An 89 kg switch unit is hoisted by two hooks and afterwards hangs from two rods with clevises, all on one part at its upper end. Please design that part.

It welds across the outside of the end wall, in the plane of the unit's centre of mass. The wall is only 1.5 mm sheet and is pulled square to its face, so do not count on it to carry the load sideways: the part must bring the pull close to the side walls, which stand 293.5 mm either side of the middle.

Hooks and clevis pins are up to 22 mm thick. Their centres lie 130 mm either side of the middle and 30 mm out from the wall. Each carries half the weight, 89 x 9.81 / 2 = 437 N.

Room: 580 mm across and 100 mm out. The unit is used indoors. 500 a year.

Two separate lugs would each pull on a small patch of thin sheet. I join them into one rib, 540 mm long, whose ends come within 24 mm of the side walls. It is laser cut from 6 mm S235 and welded on edge, so its depth resists the pull.

I size it as if the wall gave no help and only the ends held. The bending moment between the eyes is then 437 N x 140 mm = 61 Nm. The rib is 20 mm deep there, with a section modulus of 6 x 20² / 6 = 400 mm³, which gives 153 MPa against a yield of 235. Toward the ends the moment falls away, so the depth tapers to 8 mm.

At each eye the rib rises to 54 mm. The hole is 24 mm, for 22 mm pins, and 12 mm of steel remains outside it. Tearing out would shear 2 x 12 x 6 = 144 mm², about 3 MPa. The outer corners are rounded, so that hands do not catch on them.

CAD program (OpenSCAD, mm):

```openscad
// Lifting eye. A rib across the end wall, over the centre of mass. Its two eyes take a hoist's hooks, and then the clevises of hanger rods.

$fn = 96;

HINGE_T = 6;
LIFT_Y = 130;
LIFT_OUT = 54;
eps = 0.01;

function xy(corner) = [corner[0], corner[1]];
function unit(v) = v / norm(v);

// The points of an arc of radius r that rounds corner p between a and b.
function arc(a, p, b, r) =
    let (
        u = unit(a - p),
        v = unit(b - p),
        half = acos(u * v) / 2,
        centre = p + unit(u + v) * r / sin(half),
        start = p + u * r / tan(half) - centre,
        from = atan2(start[1], start[0]),
        turn = sign(cross(p - a, b - p)) * (180 - 2 * half),
        steps = max(2, ceil($fn * abs(turn) / 360))
    )
    [for (i = [0 : steps]) centre + r * [cos(from + turn * i / steps), sin(from + turn * i / steps)]];

// A closed outline; a third number rounds that corner.
module outline(corners) {
    n = len(corners);
    polygon([
        for (i = [0 : n - 1])
            let (p = xy(corners[i]))
            each len(corners[i]) > 2
                ? arc(xy(corners[(i + n - 1) % n]), p, xy(corners[(i + 1) % n]), corners[i][2])
                : [p]
    ]);
}

module holes(d, points) {
    for (p = points)
        translate([p[0], p[1], -eps])
            cylinder(d = d, h = HINGE_T + 2 * eps);
}

side = [
    [0, 270],
    [8, 270, 4],
    [20, LIFT_Y + 40, 10],
    [LIFT_OUT, LIFT_Y + 20, 15],
    [LIFT_OUT, LIFT_Y - 20, 15],
    [20, LIFT_Y - 40, 10]
];
other_side = [for (c = side) len(c) > 2 ? [c[0], -c[1], c[2]] : [c[0], -c[1]]];

difference() {
    linear_extrude(HINGE_T)
        outline(concat(other_side, [for (i = [len(side) - 1 : -1 : 0]) side[i]]));
    holes(24, [for (k = [-1, 1]) [LIFT_OUT - 24, k * LIFT_Y]]);
}
```
